In an actuator's load brake, this hub joins the ball screw to a wrap spring and passes the screw's thrust on to needle bearings. Measured from the hub's middle, a hardened pin of 5 x 30 mm crosses the 12 mm journal at zero, bearing washers 26 mm across bear at 4 mm on both sides, and from 4.2 mm outward stand two outer drums of 32 mm diameter that the same spring must grip; the spring is wound from 0.6 x 2.1 mm wire with a free bore of 31.4 mm and goes on from the rear. The hub takes 18 kN in either direction and 18,000 N x 10 mm / 2π = 28.6 Nm, at -40 to +85 °C, and the yearly need is 20,000.

One spring has to grip three drums alike, so this hub is 32 mm across, like its neighbours, and stretches the spring by 0.6 mm. I turn it from case-hardening steel, harden it and grind the drum, because the wire bears on it with edges only 0.6 mm wide.

The thrust enters through the cross pin. Outside the journal the pin bears on 9 mm of hub at each end: 18,000 / (2 x 9 x 5) = 200 MPa. When centred, the pin ends 1 mm below the drum's surface, clear of the spring.

The hub is 8 mm long, which leaves 1.5 mm of steel between the pin's hole and each face. That is thin, but the bearing's washer backs it over most of the pin's length, so it is mainly squeezed.

The rear edge tapers to 31.3 mm, just under the spring's free bore, so the coils can start onto the drum.

The model, in CadQuery:

```python
"""Centre hub."""

import cadquery as cq

JOURNAL = 12
CENTRE_HUB = 8
DRUM_D = 32
DRUM_LEAD = (31.3, 0.5)
CROSS_PIN = 5
HUB_BORE, PIN_SEAT = JOURNAL + 0.03, CROSS_PIN + 0.03


def turned(profile):
    """A profile of (diameter, z), revolved."""
    return (
        cq.Workplane("XZ")
        .polyline([(d / 2, z) for d, z in profile])
        .close()
        .revolve(360, (0, 0), (0, 1))
    )


HUB_PROFILE = [(DRUM_LEAD[0], -CENTRE_HUB / 2), (DRUM_D, DRUM_LEAD[1] - CENTRE_HUB / 2), (DRUM_D, CENTRE_HUB / 2)]

pin_hole = cq.Workplane("YZ").circle(PIN_SEAT / 2).extrude(DRUM_D, both=True)

result = turned([(HUB_BORE, -CENTRE_HUB / 2), *HUB_PROFILE, (HUB_BORE, CENTRE_HUB / 2)]).cut(pin_hole)
```
